- Loading door of a tent stove; it carries an air control and a window. 2,000 a year.
- Datum: y from the doorway's middle toward the hinge, h above the door's lower edge.
- Doorway: 176 wide, h 4 to 186, in a flat panel; the door closes on the panel, metal to metal.
- Hinge: a strip 8 wide and 126 long is welded to the door's hinge-side rim, centred at h 98.
- Air shutter inside: eight openings 7.5 x 43, pitch 17.5 with the middle place left out, centred at y 4, h 27. It slides 8.75 away from the hinge. Its 3 mm stud is at y 4, h 30; its guide tab, 38 wide, bends out through the door between h 57.5 and 59.5.
- Window: pane 151 x 88 in a frame 8 deep, centred at h 123.5; M3 screws at y ±50.5, 51.5 above and below its centre.
- Lever: M3 pivot at y -86, h 98.
- Fire on the inside.

The door has to cover the doorway and hold an 8 mm deep window frame without reaching into the firebox. A square pan does this: 196 mm a side and 11 mm deep, with the frame ending 2 mm short of the rim's edge. It laps the doorway by 10 mm at the sides and top, and by 4 mm at the sill. The rim also stiffens the 1 mm titanium grade 2 sheet and gives the hinge strip a face to be welded to.

It is laser cut and bent on a brake. The corners close to 0.2 mm and need no weld.

The air slots match the shutter's openings. The 10 mm between them covers a 7.5 mm opening with 1.25 mm to spare each side after the half-pitch stroke. A 3.3 mm wide slot guides the stud and ends its travel. A second slot, 47.8 x 2.5 mm, guides the tab and keeps the shutter level.

The window opening is 141 x 80 mm, so the pane laps it by 4 to 5 mm all round.

The model, in FreeCAD:

```python
"""Door. Built about its middle; z points into the stove."""

from math import sqrt

import FreeCAD as App
import Part
from FreeCAD import Vector

T, R = 1, 1
SETBACK = T + R  # from an outer face to where its bend begins
RELIEF = 1
GAP, RUN, PLAY = 0.2, 0.3, 0.5  # in a seam, round a running pin, and between bent or welded pieces
M3_HOLE = 3.2
EAR = 10
DOOR, DOOR_DEPTH = 196, 11
PEEP, PEEP_H = (141, 80, 11.5), 123.5  # its window
RETAINER = (156, 93)
RETAINER_SCREWS = (101, RETAINER[1] + EAR)
AIR_Y, AIR_H, AIR_SLOT, AIR_PITCH = 4, 27, (7.5, 43), 17.5
AIR_STROKE = AIR_PITCH / 2
SHUTTER_H = (2.5, 57.5)
GUIDE_TAB = 38
KNOB_H = 30
KNOB_THREAD = 3
LEVER_Y = -86
LEVER_H = 98
AIR_SLOTS = [(k * AIR_PITCH, AIR_H) for k in range(-4, 5) if k]

Z = Vector(0, 0, 1)


def octagon(length, height, corner):
    x, y, c = length / 2, height / 2, corner
    return [(x, c - y), (x, y - c), (x - c, y), (c - x, y), (-x, y - c), (-x, c - y), (c - x, -y), (x - c, -y)]


def plate(length, width):
    """A rectangle of sheet, centred on the origin."""
    return Part.makeBox(length, width, T, Vector(-length / 2, -width / 2, 0))


def slot(length, width):
    """A round-ended slot along x, centred on the origin; length is overall."""
    x, r = (length - width) / 2, width / 2
    outline = [
        Part.LineSegment(Vector(-x, -r, 0), Vector(x, -r, 0)),
        Part.Arc(Vector(x, -r, 0), Vector(x + r, 0, 0), Vector(x, r, 0)),
        Part.LineSegment(Vector(x, r, 0), Vector(-x, r, 0)),
        Part.Arc(Vector(-x, r, 0), Vector(-x - r, 0, 0), Vector(-x, -r, 0)),
    ]
    return Part.Face(Part.Wire([g.toShape() for g in outline])).extrude(Z * T)


def pan(size, depth):
    """A square floor with a relief at each corner and all its edges turned up, their corners nearly closed."""
    floor = size - 2 * SETBACK
    edge = floor / 2
    width = floor - 2 * RELIEF
    spread = RELIEF + R - GAP
    reliefs = [Part.makeCylinder(RELIEF, T, Vector(x, y, 0)) for x in (-edge, edge) for y in (-edge, edge)]
    body = plate(floor, floor).cut(reliefs)

    outer, inner = SETBACK / sqrt(2), R / sqrt(2)
    y = -width / 2
    profile = [
        Part.Arc(
            Vector(edge, y, 0),
            Vector(edge + outer, y, SETBACK - outer),
            Vector(edge + SETBACK, y, SETBACK),
        ),
        Part.LineSegment(Vector(edge + SETBACK, y, SETBACK), Vector(edge + R, y, SETBACK)),
        Part.Arc(
            Vector(edge + R, y, SETBACK),
            Vector(edge + inner, y, SETBACK - inner),
            Vector(edge, y, T),
        ),
        Part.LineSegment(Vector(edge, y, T), Vector(edge, y, 0)),
    ]
    bend = Part.Face(Part.Wire([g.toShape() for g in profile])).extrude(Vector(0, width, 0))
    leg = Part.makeBox(
        T, width + 2 * spread, depth - SETBACK, Vector(size / 2 - T, -width / 2 - spread, SETBACK)
    )
    side = bend.fuse(leg)
    for angle in (0, 90, 180, 270):
        body = body.fuse(side.rotated(Vector(0, 0, 0), Z, angle))
    return body.removeSplitter()


corners = [Vector(x, y, 0) for x, y in octagon(*PEEP)]
window = Part.Face(Part.makePolygon(corners + corners[:1])).extrude(Z * T)
window = window.makeFillet(3, [e for e in window.Edges if e.BoundBox.ZLength > T / 2])
window = window.translated(Vector(0, PEEP_H - DOOR / 2, 0))

screws = [
    Part.makeCylinder(
        M3_HOLE / 2,
        T,
        Vector(i * RETAINER_SCREWS[0] / 2, PEEP_H - DOOR / 2 + j * RETAINER_SCREWS[1] / 2, 0),
    )
    for i in (-1, 1)
    for j in (-1, 1)
]
lever = Part.makeCylinder(M3_HOLE / 2, T, Vector(LEVER_Y, LEVER_H - DOOR / 2, 0))

air_slot = slot(AIR_SLOT[1], AIR_SLOT[0]).rotated(Vector(0, 0, 0), Z, 90)
air = [air_slot.translated(Vector(AIR_Y + x, y - DOOR / 2, 0)) for x, y in AIR_SLOTS]

knob = slot(AIR_STROKE + KNOB_THREAD + RUN, KNOB_THREAD + RUN).translated(
    Vector(AIR_Y - AIR_STROKE / 2, KNOB_H - DOOR / 2, 0)
)
guide = plate(GUIDE_TAB + AIR_STROKE + 2 * PLAY, SETBACK + PLAY).translated(  # guides the shutter's tab
    Vector(AIR_Y - AIR_STROKE / 2, SHUTTER_H[1] + SETBACK / 2 - DOOR / 2, 0)
)

door = pan(DOOR, DOOR_DEPTH).cut([window, *screws, lever, *air, knob, guide])

result = door
Part.show(result)
```
